Job: guide a 3.2 kg plug-in power unit along a shelf, so that its rear connector meets its mate, and prevent insertion upside down.

Measure x outward from the unit's side wall, y back from its front face, z up from its underside (mm).

- Shelf guide: a groove 60 wide, centred on z = 42, with its floor at x = 9.4. The unit slides in it at every swap.
- Side wall: flat. M3 threads behind it at (y, z) = (13.5, 21), (13.5, 34), (135, 42), (256, 28) and (256, 56). Screws go in from outside and have pan heads 5.6 across and 2.4 high.
- A cover skirt occupies the same wall above z = 72.
- Length available: y = 5 to 265.
- Load: the handle sits off the connector's line, so a 120 N pull presses the rear end outward, onto the groove's floor, with about 28 N.
- Dry indoor air. Quantity 50,000 a year.

A lipped channel fills the guide with little metal. Its web lies on the wall, two flanges reach out to x = 9.4, and 5 mm lips turn towards each other. Without the lips, bare 0.91 mm edges would scrape along the groove's floor.

The channel is 59 mm wide, from z = 12.5 to 71.5, so it has 1 mm of play in the groove and clears the cover's skirt by 0.5 mm. It runs from y = 9 to 262. That length keeps the load of an off-centre pull on the rear end down to the 28 N given.

The lips leave 49 mm open between them, from z = 17.5 to 66.5. All five screw heads lie inside that opening, so a driver goes straight in, and the heads stay well below the sliding faces. The holes are 3.4 mm.

At this volume it is stamped in a progressive die from galvanised coil, lips first and flanges after, with 1 mm inside radii.

The part in FreeCAD (millimetres):

```python
"""Rail. A lipped channel that runs on the shelf's guide, and keys the module.

Here x runs from the unit's opposite side: the outer face of the wall that carries the rail, x = 0 in the brief, lies at RIGHT.
y and z are the brief's.
"""

import FreeCAD as App
import Part
from FreeCAD import Vector

BODY_W = 118.5
BODY_H = 84
THIN = 0.91
CASE_R = 1
RIGHT = BODY_W - THIN
RAIL_OUT, RAIL_LIP, RAIL_Y, RAIL_Z = 127, 5, (9, 262), (12.5, 71.5)
M3_CLEAR = 3.4
COVER_Z = 76.6
TAIL_SCREW = (13.5, COVER_Z)  # holds the cover, above the rail; only its y is used here
HANDLE_SCREWS = [(TAIL_SCREW[0], z) for z in (21, 34)]
RAIL_SCREWS = [(135, BODY_H / 2)]
REAR_SCREWS = [(256, z) for z in (28, 56)]


def size(span):
    return span[1] - span[0]


def bar(x, z, radius=0):
    """Bar along the rail, over the spans x and z, with its long edges rounded."""
    body = Part.makeBox(size(x), size(RAIL_Y), size(z), Vector(x[0], RAIL_Y[0], z[0]))
    if not radius:
        return body
    long_edges = [e for e in body.Edges if abs(e.tangentAt(e.FirstParameter).y) > 0.99]
    return body.makeFillet(radius, long_edges)


outside = bar((RIGHT, RAIL_OUT), RAIL_Z, CASE_R + THIN)
inside = bar((BODY_W, RAIL_OUT - THIN), (RAIL_Z[0] + THIN, RAIL_Z[1] - THIN), CASE_R)
mouth = bar((RAIL_OUT - THIN, RAIL_OUT), (RAIL_Z[0] + RAIL_LIP, RAIL_Z[1] - RAIL_LIP))
screws = [
    Part.makeCylinder(M3_CLEAR / 2, THIN, Vector(RIGHT, y, z), Vector(1, 0, 0))
    for y, z in HANDLE_SCREWS + RAIL_SCREWS + REAR_SCREWS
]

result = outside.cut(inside).cut(mouth).cut(screws)
Part.show(result)
```
